Two upright panels carry an 18 kg underwater vehicle and are its skids. Positions are y from mid-length (bow negative) and z from the bottom edge, in mm.

1. Floor edge at z 10: M5 screws at y ±30 and ±210, 5 mm dowels at ±195.
2. Deck edge at z 209: M5 at 0, ±143 and ±205, dowels at ±190.
3. Thruster feet at y ±92, z 226.5: a 13.65 spigot and four M3 on a 19 square.
4. Lamp pivots, M5, at (-226, 263) and (-221.3, 34.7).
5. Streams from 78 mm ducts cross at y ±76, z 151, at 35 degrees to the panel.
6. Guard lamp faces at y -258 and floats up to z 292. Stay within 600 x 350.
7. Give a gloved hand a hold at each end, for 180 N in any direction.
8. Sea water, grounding on rock. 80 a year, ideally one part for both sides.

HDPE takes knocks, does not corrode and floats, so the panel costs no buoyancy. It is routed from 12 mm sheet. Every hole goes straight through, so the same part serves left and right.

The outline is 520 x 300 mm, which puts the edges 2 mm ahead of the lamps and 8 mm above the floats. The lower corners have a 42 mm radius, so the skids ride over stones.

Each end has one window of 56 x 152 mm, from z 44 to 196, as a hold. Four gloved fingers need about 120 mm. A 12 mm web across the window, from z 98 to 110, would leave them 86 mm above it, some 34 mm short. The post beside it is 34 mm wide. Pulled sideways with 180 N, and with its ends taken as free to turn, it sees 180 x 152 / 4 over 816 mm³, or 8.4 MPa, about a third of what HDPE bears.

The middle opening is 272 x 170 mm. Each stream spreads over 136 mm of the panel, from y 8 to 144, so the edge at 136 clips only its last 8 mm. Holes of 14 mm take the thrusters' spigots, and keep the push off the M3 screws.

The model, in CadQuery:

```python
"""Side plate, drawn flat: x here is the brief's y, y is the brief's z, and the thickness runs up from z = 0."""

import math
import cadquery as cq

SIDES = (-1, 1)
CLEAR = {2: 2.4, 2.5: 2.9, 3: 3.4, 4: 4.5, 5: 5.5, 8: 8.5, 10: 10.2}  # clearance holes
LENGTH, HEIGHT, PANEL = 520, 300, 12
FLOOR_Z, DECK_Z = 4, 203
SKID_R = 42
SHOULDER_R = 10
GRIP_Y, GRIP_W, GRIP_R, GRIP_SWEEP, GRIP_Z = 198, 56, 10, 42, (44, 196)  # a window at each end, high enough for four gloved fingers
BAY_L, BAY_Z, BAY_R = 272, (24, 194), 30
SIDE_SCREWS = [(y, DECK_Z + PANEL / 2) for y in (-205, -143, 0, 143, 205)] + [(y, FLOOR_Z + PANEL / 2) for y in (-210, -30, 30, 210)]
SIDE_DOWELS = [(s * y, z + PANEL / 2) for y, z in ((190, DECK_Z), (195, FLOOR_Z)) for s in SIDES]
DOWEL_HOLE = 5.1
FLOOR_BAY_Y = (53, 185)
THROAT_R = 39
NOZZLE_L = 45
FOOT_PITCH = 19
FOOT_HOLES = [(a * FOOT_PITCH / 2, (NOZZLE_L + b * FOOT_PITCH) / 2) for a in SIDES for b in SIDES]
PILOT_HOLE = 14
LIFT_Y, LIFT_INLET = FLOOR_BAY_Y[0] + THROAT_R, 204  # each jet passes through a bay of the floor

UPPER_LAMP, LOWER_LAMP = (-258, 270, 0), (-254, 36, 10)  # y, z, degrees of dip
LAMP_SHOULDER = -24
LAMP_CLIP_T = 16
PIVOT_DROP = 7


def lamp_pivot(y, z, dip):
    """Behind the lamp's shoulder, at mid-clip, and below the lamp's axis."""
    back = LAMP_CLIP_T / 2 - LAMP_SHOULDER
    c, s = math.cos(math.radians(dip)), math.sin(math.radians(dip))
    return y + back * c + PIVOT_DROP * s, z + back * s - PIVOT_DROP * c


PIVOTS = [lamp_pivot(*at) for at in (UPPER_LAMP, LOWER_LAMP)]
SIDE_PLATES = [(end * LIFT_Y, LIFT_INLET + NOZZLE_L / 2) for end in SIDES]
SIDE_FEET = [(end * LIFT_Y + y, LIFT_INLET + z) for end in SIDES for y, z in FOOT_HOLES]

window = (
    cq.Workplane("XY")
    .center(GRIP_Y, sum(GRIP_Z) / 2)
    .rect(GRIP_W, GRIP_Z[1] - GRIP_Z[0])
    .extrude(PANEL)
    .edges("|Z and (>X or <Y)")
    .fillet(GRIP_R)
    .edges("|Z and <X and >Y")
    .fillet(GRIP_SWEEP)
)
bay = (
    cq.Workplane("XY")
    .center(0, sum(BAY_Z) / 2)
    .rect(BAY_L, BAY_Z[1] - BAY_Z[0])
    .extrude(PANEL)
    .edges("|Z")
    .fillet(BAY_R)
)

plate = (
    cq.Workplane("XY")
    .box(LENGTH, HEIGHT, PANEL, centered=(True, False, False))
    .edges("|Z and <Y")
    .fillet(SKID_R)
    .edges("|Z and >Y")
    .fillet(SHOULDER_R)
    .cut(window)
    .cut(window.mirror("YZ"))
    .cut(bay)
)

result = (
    plate.faces(">Z")
    .workplane(origin=(0, 0, 0))
    .pushPoints(SIDE_SCREWS + PIVOTS)
    .hole(CLEAR[5])
    .pushPoints(SIDE_DOWELS)
    .hole(DOWEL_HOLE)
    .pushPoints(SIDE_FEET)
    .hole(CLEAR[3])
    .pushPoints(SIDE_PLATES)
    .hole(PILOT_HOLE)
)
```
